The robot's head doesn't move. It stands on a post on the torso's top plate, and I'd like you to design that post. One per robot, 50 a year.

Measure up from the plate's top.
- The plate has a 22 mm hole on the neck's axis for the camera leads, and four countersunk M4 holes on a 38 mm circle, at 45° to the left-right line, with screws coming from below.
- The skull has a round socket, 56.4 mm in diameter, whose floor rests at height 107. Two M3 screws come in through its sides at height 98, left and right.
- The torso's shell surrounds the neck with a 57 mm opening.

Someone will steady the robot by its head. Allow 100 N sideways at height 165. Two camera leads, 3.5 mm each, run up through the middle.

The skull's socket and the leads both ask for a hollow round post, so I turn it from 6061 bar, floor and tube in one piece. A tube with a separate flange would add a joint just where the bending is greatest.

The outside is 56 mm, a 0.4 mm slip in the socket, and the height is 107 mm. The wall is 2.5 mm. Steadying the head gives 100 × 0.165 = 16.5 N m, and 16,500/5,380 mm³ is only 3 MPa. The wall is set by the two M3 side threads, not by strength.

The floor is 6 mm thick to give the four M4 screws 1.5 diameters of thread. Under the same push the post heels over its edge, and the far screws take about 180 N each. A 22 mm hole in the floor continues the plate's hole for the leads. A 1 mm chamfer at the top guides the skull on.

CAD program (CadQuery, mm):

```python
"""Neck post."""

import cadquery as cq

LEAD_IN = 0.4
NECK_D = 56
NECK_TOP = 1432
NECK_CIRCLE = 38
NECK_SCREW_Z = 1423
DECK_Z = 1319
DECK = 6

high = NECK_TOP - DECK_Z - DECK
bore = 22 / 2
inside = (NECK_D - 5) / 2

part = (
    cq.Workplane("XZ")
    .polyline([(bore, 0), (NECK_D / 2, 0), (NECK_D / 2, high), (inside, high), (inside, 6), (bore, 6)])
    .close()
    .revolve(360, (0, 0, 0), (0, 1, 0))
)
part = part.faces("<Z").edges(cq.selectors.RadiusNthSelector(-1)).chamfer(LEAD_IN)
part = part.faces(">Z").edges(cq.selectors.RadiusNthSelector(-1)).chamfer(1)

deck_screws = cq.Workplane("XY").polarArray(NECK_CIRCLE / 2, 45, 360, 4).circle(4 / 2).extrude(6)
neck_screws = (
    cq.Workplane("YZ", origin=(0, 0, high - NECK_TOP + NECK_SCREW_Z))
    .circle(3 / 2)
    .extrude(NECK_D, both=True)
)

result = part.cut(deck_screws).cut(neck_screws)
```
